- Bolts a swivelling take-out robot to a press and carries its shaft. Datum: swivel axis, underside z = 0, mm.
- Press pad: M10 bolts at x = -237, -162, -87, y = ±70; M12 levelling screw at (-234, 0).
- Two taper roller bearings, cups 55 x 13, backs at z = 31 and 62 against 2 mm bore circlips; 55 x 6 end cover below. Tilting moment about 50 N m.
- Seal cap, 76 across, on z = 80: six M5 at radius 32.75.
- Crank, bore 76.1, on z = 46.5: four M6 at radius 45. It takes 754 N, up to 120 from the axis.
- Absorber brackets on z = 23, centred (-37, 121.7) and (121.7, -37), two M6 each, 26 apart on lines at 87.6° and 2.4° to x; 2 kN each.
- A stop dog sweeps above z = 25 at radius 120; the foot turns above z = 96.
- Oil mist; 300 a year.

One piece has to join the press bolts, the bearings and two absorbers that stand well outside the bolt pattern. At 300 a year a sand casting in A356 does that without costly tooling. The flat underside lies on the parting, and the sides have 2° of draft.

The plate is 350 x 170 x 20 mm. Two ears reach 150 mm from the axis to carry the absorber brackets, and stay under the dog's path. The boss is 76 mm across, so it pilots the crank and leaves 10.5 mm of wall round the bearings.

The bearing bore runs straight through, with circlips in place of shoulders. Both cup seats are therefore bored in one pass and line up. The M10 holes have 21 mm spot faces, because the cast top isn't flat enough for bolt heads. An upright rib, 16 mm thick, stands ahead of the pedestal.

The model, in FreeCAD:

```python
"""Base."""

import math

import FreeCAD as App
import Part
from FreeCAD import Vector

X = Vector(1, 0, 0)
Z = Vector(0, 0, 1)
PITCH = {3: 0.5, 4: 0.7, 5: 0.8, 6: 1, 8: 1.25, 10: 1.5, 12: 1.75}  # ISO 261 coarse
CLEARANCE = {3: 3.4, 4: 4.5, 5: 5.5, 6: 6.6, 8: 9, 10: 11}  # ISO 273 medium
LEAD_IN = 0.5  # chamfer at the mouth of a seat
TIGHT = 0.03  # interference of a press fit
SWIVEL = 45  # each way
BASE_TURN = -45
BASE_FRONT, BASE_REAR, BASE_WIDE, BASE_THICK = -262, 88, 170, 20
BASE_CORNER, DRAFT, CAST_FILLET, PAD_FILLET = 8, 2, 4, 2
MOUNT_ROWS, MOUNT_SPAN, MOUNT_SCREW = (25, 100, 175), 140, 10  # rows from the front edge; the bolt pattern is 150 x 140 between centres
MOUNT_HOLES = [(BASE_FRONT + row, side * MOUNT_SPAN / 2) for row in MOUNT_ROWS for side in (-1, 1)]
SPOT_FACE, SPOT_DEEP = 21, 1.5
JACK_X = -234
JACK_SCREW = 12
RIB_X, RIB_THICK, RIB_WIDE, RIB_TOP = -72, 16, 80, 80
PEDESTAL_D, PEDESTAL_TOP = 106, 46.5
BOSS_D, BOSS_TOP = 76, 80
BEARING_OD = 55
LOWER_CUP, UPPER_CUP = 31, 62  # the cups' backs
CLIP_GROOVE, CLIP_SLOT, CLIP_THICK = 58, 2.15, 2  # DIN 472 55 x 2
CAP_CIRCLE = 32.75
CAP_SCREWS = 6
CRANK_CIRCLE = 45
DOG_R = 120
PAD_TOP = 23
BRACKET_FROM = 30
BRACKET_LONG = 24
BRACKET_WIDE = 42
BRACKET_SPAN = 26
BRACKET_SCREW = 6
EAR_SPAN, EAR_END, EAR_FILLET = (-59, -15), 150, 12  # ears of the base under the brackets
ABSORBER_STROKE = 10


def bore(part, d, at, way, depth):
    """A flat-bottomed or through hole."""
    return part.cut(Part.makeCylinder(d / 2, depth, at, way))


def chamfered(part, d, at, way, lead_in):
    """A lead-in at the mouth of a bore."""
    return part.cut(Part.makeCone(d / 2 + lead_in, d / 2, lead_in, at, way))


def drilled(part, d, at, way, depth):
    """A blind hole that ends in the drill's point."""
    part = bore(part, d, at, way, depth)
    return part.cut(Part.makeCone(d / 2, 0, d / 2 / math.tan(math.radians(70)), at + way * depth, way))


def tap_drill(size):
    return round(size - PITCH[size] + 0.001, 1)


def tapped(part, size, at, way, depth):
    """A blind thread, drilled three pitches deeper."""
    part = drilled(part, tap_drill(size), at, way, depth + 3 * PITCH[size])
    return bore(part, size, at, way, depth)


def ring_of(radius, count, start=0):
    return [App.Rotation(Z, start + 360 * i / count).multVec(X * radius) for i in range(count)]


def move(x, y, z, turn=0):
    return App.Placement(Vector(x, y, z), App.Rotation(Z, turn))


def outline(corners, z, inset):
    """A square-cornered outline, counterclockwise, with each corner (x, y, radius) rounded."""
    arcs = []
    for i, (x, y, r) in enumerate(corners):
        before, after = corners[i - 1], corners[(i + 1) % len(corners)]
        back = Vector(before[0] - x, before[1] - y, 0).normalize()
        ahead = Vector(after[0] - x, after[1] - y, 0).normalize()
        centre = Vector(x, y, z) + (back + ahead) * r
        r += -inset if ahead.cross(back).z > 0 else inset  # inner corners grow
        arcs.append((centre - ahead * r, centre - (back + ahead) * (r / math.sqrt(2)), centre - back * r))
    edges = []
    for i, arc in enumerate(arcs):
        edges.append(Part.Arc(*arc).toShape())
        edges.append(Part.LineSegment(arc[2], arcs[(i + 1) % len(arcs)][0]).toShape())
    return Part.Wire(edges)


def drafted(corners, height):
    """A block on z = 0 that narrows upwards by the draft."""
    inset = height * math.tan(math.radians(DRAFT))
    return Part.makeLoft([outline(corners, 0, 0), outline(corners, height, inset)], True, True)


def rounded_rectangle(long, wide, r):
    x, y = long / 2, wide / 2
    return [(-x, -y, r), (x, -y, r), (x, y, r), (-x, y, r)]


DOG_LEAN = math.degrees(math.asin(ABSORBER_STROKE / 2 / DOG_R))  # an absorber stands in line with the dog's path at half its stroke
SWIVEL_STOPS = [move(0, 0, 0, side * (SWIVEL - DOG_LEAN) - BASE_TURN) * move(DOG_R, 0, PAD_TOP, -90 * side) for side in (1, -1)]
BRACKET_PLACES = [stop * move(-BRACKET_FROM - BRACKET_LONG / 2, 0, 0) for stop in SWIVEL_STOPS]
BRACKET_HOLES = [place.multVec(Vector(0, side * BRACKET_SPAN / 2, 0)) for place in BRACKET_PLACES for side in (-1, 1)]
CRANK_HOLES = ring_of(CRANK_CIRCLE, 4, 45)
CAP_HOLES = ring_of(CAP_CIRCLE, CAP_SCREWS, 0)
CUP_SEAT = BEARING_OD - TIGHT


def base_casting():
    """The base as cast."""
    lean = math.tan(math.radians(DRAFT))
    half, (start, end) = BASE_WIDE / 2, EAR_SPAN
    plan = [
        (BASE_FRONT, -half, BASE_CORNER),
        (BASE_REAR, -half, BASE_CORNER),
        (BASE_REAR, start, EAR_FILLET),
        (EAR_END, start, BASE_CORNER),
        (EAR_END, end, BASE_CORNER),
        (BASE_REAR, end, EAR_FILLET),
        (BASE_REAR, half, BASE_CORNER),
        (end, half, EAR_FILLET),
        (end, EAR_END, BASE_CORNER),
        (start, EAR_END, BASE_CORNER),
        (start, half, EAR_FILLET),
        (BASE_FRONT, half, BASE_CORNER),
    ]
    casting = drafted(plan, BASE_THICK)

    rise = PEDESTAL_TOP - BASE_THICK
    pedestal = Part.makeCone(PEDESTAL_D / 2, PEDESTAL_D / 2 - rise * lean, rise, Vector(0, 0, BASE_THICK))
    casting = casting.fuse(pedestal).removeSplitter()

    rib = drafted(rounded_rectangle(RIB_THICK, RIB_WIDE, 7), RIB_TOP - BASE_THICK)
    casting = casting.fuse(rib.translated(Vector(RIB_X, 0, BASE_THICK))).removeSplitter()
    casting = casting.makeFillet(CAST_FILLET, [e for e in casting.Edges if abs(e.CenterOfMass.z - RIB_TOP) < 0.001])

    # feet of the pedestal and the rib
    feet = []
    for edge in casting.Edges:
        c = edge.CenterOfMass
        if abs(c.z - BASE_THICK) < 0.001 and RIB_X - RIB_THICK < c.x < PEDESTAL_D / 2 and abs(c.y) < PEDESTAL_D / 2:
            feet.append(edge)
    casting = casting.makeFillet(CAST_FILLET, feet)

    boss = Part.makeCylinder(BOSS_D / 2, BOSS_TOP - PEDESTAL_TOP, Vector(0, 0, PEDESTAL_TOP))
    casting = casting.fuse(boss).removeSplitter()

    for place in BRACKET_PLACES:  # seats of the absorber brackets
        pad = drafted(rounded_rectangle(BRACKET_LONG, BRACKET_WIDE - 5, 3), PAD_TOP - BASE_THICK)
        pad = pad.transformed((place * move(0, 0, BASE_THICK - PAD_TOP)).toMatrix())
        casting = casting.fuse(pad).removeSplitter()
        foot = []
        for edge in casting.Edges:
            c = place.inverse().multVec(edge.CenterOfMass)
            if abs(c.z + PAD_TOP - BASE_THICK) < 0.001 and abs(c.x) < BRACKET_LONG / 2 + 1 and abs(c.y) < BRACKET_WIDE / 2:
                foot.append(edge)
        casting = casting.makeFillet(PAD_FILLET, foot)
    return casting


base = base_casting()
base = bore(base, CUP_SEAT, Vector(0, 0, BOSS_TOP), -Z, BOSS_TOP)
base = chamfered(base, CUP_SEAT, Vector(0, 0, BOSS_TOP), -Z, LEAD_IN)
base = chamfered(base, CUP_SEAT, Vector(0, 0, 0), Z, LEAD_IN)
for z in (LOWER_CUP + CLIP_THICK, UPPER_CUP - CLIP_THICK):  # circlip grooves
    base = bore(base, CLIP_GROOVE, Vector(0, 0, z), -Z if z < PEDESTAL_TOP else Z, CLIP_SLOT)
for x, y in MOUNT_HOLES:
    base = bore(base, CLEARANCE[MOUNT_SCREW], Vector(x, y, BASE_THICK), -Z, BASE_THICK)
    base = bore(base, SPOT_FACE, Vector(x, y, BASE_THICK), -Z, SPOT_DEEP)
base = bore(base, JACK_SCREW, Vector(JACK_X, 0, BASE_THICK), -Z, BASE_THICK)  # levelling screw
for at in CRANK_HOLES:
    base = tapped(base, 6, at + Z * PEDESTAL_TOP, -Z, 12)
for at in CAP_HOLES:
    base = tapped(base, 5, at + Z * BOSS_TOP, -Z, 10)
for at in BRACKET_HOLES:
    base = tapped(base, BRACKET_SCREW, at, -Z, 12)

result = base.removeSplitter()
Part.show(result)
```
